It turns the horn of a sub-micro servo and tells the potentiometer where the horn is; 200,000 a year. From its underside (z = 0), which stands on another gear, a 10-tooth glass-filled pinion (module 0.25, 25°, shift +0.15) drives it at 2.4 : 1 on 4.3 mm centres up to z = 3.35, and a 0.8 mm potentiometer shaft enters 3.0 mm, its top 1.6 mm flatted to 0.6 mm. The cover guides it in a 4.06 mm bore from z = 5.55 to 6.6, leaves 6.7 mm of diameter below that, and has a 40° stop rib outside radius 2.5 mm from z = 4.4 to 5.55 for 95° of travel either way. Horns have 20 serrations, 3.8 mm over the tips and 3 mm deep, and a 1.7 mm tapping screw; the load is 83 mN·m, and 45 N when a horn is pushed on, which must not rest on the potentiometer.

Wheel, stop, journal and spline are one acetal moulding, so no joint between them can slip. At 27 N on 3.35 mm of face the teeth see about 54 MPa at stall, under acetal's 65 but not by much. A smooth band over the teeth ties their upper ends together.

Above z = 4.2 the band is cut away except for a lug 130° wide. With the 40° rib that leaves 360 − 130 − 40 = 190°, the travel asked for.

The journal is 4.0 mm, for 0.06 mm of play, and the spline follows above it with a chamfer for the horn. The screw hole is 1.4 mm across and 4.6 mm deep, and ends 1.7 mm above the socket.

The socket is 3.3 mm deep, 0.3 mm more than the shaft enters, so a push on the spline goes to the gear below. Two crush ribs press on the shaft's flat and keep lost motion out of the feedback.

The model, in build123d:

```python
"""Output gear. Last wheel, drum, stop lug, journal and spline in one; z = 0 is the wheel's underside, which stands on the third gear."""

from collections import namedtuple
from math import acos, cos, degrees, pi, radians, sin, tan
from build123d import *

UPPER_SEAM = 12.9
WALL = 1.05
WELL_DEPTH = 0.9
DRAFT = 0.5
HUB_DRAFT = 1.0
TURRET_TOP = 22.2
SEAT_PLAY = 0.02
END_PLAY = 0.1
FINE_LEAD_IN = 0.15
Stage = namedtuple("Stage", "module pressure_angle pinion_teeth wheel_teeth pinion_shift wheel_shift")
TO_OUTPUT = Stage(0.25, 25, 10, 24, 0.15, 0.05)  # the shifts spread the centres from 4.25 to 4.3 mm
BACKLASH, ROOT_CLEARANCE = 0.025, 0.04
ROOT_ROUND = 0.4  # in modules
CHAMBER_D = 6.9
SECOND_FACE = 0.7
THIRD_FACE = 0.8
FOURTH_FACE = 1.3
WHEEL_GAP = 0.2
THRUST_H = 0.2
DECK_Z = UPPER_SEAM - WELL_DEPTH
SECOND_Z = DECK_Z + THRUST_H
THIRD_Z = SECOND_Z + SECOND_FACE + WHEEL_GAP
FOURTH_Z = THIRD_Z + THIRD_FACE + WHEEL_GAP
OUTPUT_Z = FOURTH_Z + FOURTH_FACE + WHEEL_GAP
GATE_WELL_D, GATE_WELL_DEPTH = 0.9, 0.2  # the torn gate's stub stays under the wheel's face
GATE_R = 2.0
GATE_ANGLE = 72
SPLINE_D, SPLINE_ROOT_D, SPLINE_TOP, SPLINE_CHAMFER = 3.8, 3.5, 25.2, 0.2
SPLINE_TEETH = 20
HORN_HOLE_D, HORN_HOLE_DEPTH, HORN_HOLE_MOUTH = 1.4, 4.6, 0.2
JOURNAL_D = 4.0
BEARING_EDGE = 0.1
HUB_D = 4.7
SHOULDER_Z = TURRET_TOP - WALL - END_PLAY
DRUM_D, DRUM_Z = 6.4, 19.3  # the smooth band over the teeth, which ties their ends together
DRUM_H = 0.5  # above this the band is cut away but for the lug, to let the stop rib pass
TRAVEL, STOP_ANGLE = 95, 40  # each way to the stop rib, and the rib's width; the controller uses 90
LUG_ANGLE = 360 - 2 * TRAVEL - STOP_ANGLE
POT_SHAFT_D, POT_FLAT, POT_SHAFT_IN, POT_KEY_L = 0.8, 0.6, 3.0, 1.6  # this thin, the shaft leaves a sound rim on the gear below, which turns on it
SOCKET_RELIEF = 0.3  # over the shaft's end and over its step, so that a push on the spline does not reach the wiper
KEY_RIB_D, KEY_RIB_PITCH, CRUSH = 0.3, 0.4, 0.05  # two crush ribs on the flat keep lost motion out of the feedback
ON_BASE = (Align.CENTER, Align.CENTER, Align.MIN)
FROM_TOP = (Align.CENTER, Align.CENTER, Align.MAX)


def polar(radius, angle):
    return radius * cos(radians(angle)), radius * sin(radians(angle))


def involute(stage, teeth, shift, turn):
    """The outline of a spur gear with rounded roots; a tooth points in the direction of turn."""
    module, pressure = stage.module, radians(stage.pressure_angle)
    pitch_r = module * teeth / 2
    base_r = pitch_r * cos(pressure)
    root_r, tip_r = pitch_r + module * (shift - 1) - ROOT_CLEARANCE, pitch_r + module * (shift + 1)
    foot_r = max(base_r, root_r + module * ROOT_ROUND)
    half_at_base = (pi / 2 + 2 * shift * tan(pressure) - BACKLASH / 2 / module) / teeth + tan(pressure) - pressure
    flank = [(r, degrees(half_at_base - tan(acos(base_r / r)) + acos(base_r / r))) for r in (foot_r, (foot_r + tip_r) / 2, tip_r)]
    foot, step = flank[0][1], 360 / teeth
    with BuildSketch() as outline:
        with BuildLine():
            for middle in (turn + k * step for k in range(teeth)):
                for side in (-1, 1):
                    ThreePointArc(*(polar(r, middle + side * half) for r, half in flank))
                ThreePointArc(*(polar(tip_r, middle + side * flank[-1][1]) for side in (-1, 0, 1)))
                ThreePointArc(polar(foot_r, middle + foot), polar(root_r, middle + step / 2), polar(foot_r, middle + step - foot))
        make_face()
    return outline.sketch


def wheel_outline(stage, gap=180):
    """A gap points in the direction of the driving pinion."""
    return involute(stage, stage.wheel_teeth, stage.wheel_shift, gap + 180 / stage.wheel_teeth)


def sector(inner_r, outer_r, start, end):
    with BuildSketch() as outline:
        with BuildLine():
            for r in (inner_r, outer_r):
                CenterArc((0, 0), r, start, end - start)
            for angle in (start, end):
                Line(polar(inner_r, angle), polar(outer_r, angle))
        make_face()
    return outline.sketch


def shaft_key(play):
    """The potentiometer shaft's end, with its flat."""
    with BuildSketch() as outline:
        Circle((POT_SHAFT_D + play) / 2)
        split(bisect_by=Plane.YZ.offset(POT_FLAT - POT_SHAFT_D / 2 + play / 2), keep=Keep.BOTTOM)
    return outline.sketch


def gate_well(gate_r):
    """The dimple round a wheel's pin gate."""
    with BuildPart() as well:
        with Locations(polar(gate_r, GATE_ANGLE)):
            Cone(GATE_WELL_D / 2, GATE_WELL_D / 2 - GATE_WELL_DEPTH / 2, GATE_WELL_DEPTH, align=ON_BASE)
    return well.part


face, shoulder, neck, top = (level - OUTPUT_Z for level in (DRUM_Z, SHOULDER_Z, TURRET_TOP, SPLINE_TOP))
step, lean, band = 360 / SPLINE_TEETH, tan(radians(HUB_DRAFT)), shoulder - face
socket_r = (POT_SHAFT_D + SEAT_PLAY) / 2
with BuildPart() as gear:
    extrude(wheel_outline(TO_OUTPUT), amount=face, dir=(0, 0, 1))
    with Locations((0, 0, face)):
        Cone(DRUM_D / 2, DRUM_D / 2 - band * lean, band, align=ON_BASE)

    # What the stop rib's way leaves of the drum's upper part is the lug
    with BuildSketch(Plane.XY.offset(face + DRUM_H)):
        add(sector(JOURNAL_D / 2, CHAMBER_D / 2, LUG_ANGLE / 2, 360 - LUG_ANGLE / 2))
    extrude(amount=shoulder, dir=(0, 0, 1), mode=Mode.SUBTRACT)
    Cone(HUB_D / 2 + shoulder * lean, HUB_D / 2, shoulder, align=ON_BASE)
    Cylinder(JOURNAL_D / 2, neck, align=ON_BASE)
    chamfer(gear.edges().group_by(Axis.Z)[-1], BEARING_EDGE)

    # Serrated spline, with a lead-in for the horn
    with BuildPart():
        with BuildSketch(Plane.XY.offset(neck)):
            Polygon(*(polar(d / 2, (k + on) * step) for k in range(SPLINE_TEETH)
                      for d, on in ((SPLINE_ROOT_D, -0.42), (SPLINE_D, -0.12), (SPLINE_D, 0.12), (SPLINE_ROOT_D, 0.42))), align=None)
        extrude(amount=top - neck, taper=DRAFT)
        with Locations((0, 0, top)):
            Cone(SPLINE_D / 2 - SPLINE_CHAMFER + top, SPLINE_D / 2 - SPLINE_CHAMFER, top, align=FROM_TOP, mode=Mode.INTERSECT)
    with Locations((0, 0, top)):
        Cone(HORN_HOLE_D / 2 - HORN_HOLE_DEPTH * tan(radians(DRAFT)), HORN_HOLE_D / 2, HORN_HOLE_DEPTH, align=FROM_TOP, mode=Mode.SUBTRACT)
        Cone(0, HORN_HOLE_D / 2 + HORN_HOLE_MOUTH, HORN_HOLE_D / 2 + HORN_HOLE_MOUTH, align=FROM_TOP, mode=Mode.SUBTRACT)

    # Keyed socket for the potentiometer, and the well for the gate
    with Locations(Plane.XY.reverse()):
        CounterSinkHole(socket_r, socket_r + FINE_LEAD_IN, POT_SHAFT_IN - POT_KEY_L + SOCKET_RELIEF, 90)
    with BuildSketch():
        add(shaft_key(SEAT_PLAY))
        with Locations((POT_FLAT - POT_SHAFT_D / 2 - CRUSH + KEY_RIB_D / 2, 0)), GridLocations(0, KEY_RIB_PITCH, 1, 2):
            Circle(KEY_RIB_D / 2, mode=Mode.SUBTRACT)
    extrude(amount=POT_SHAFT_IN + SOCKET_RELIEF, mode=Mode.SUBTRACT)
    add(gate_well(GATE_R), mode=Mode.SUBTRACT)

result = gear.part
```
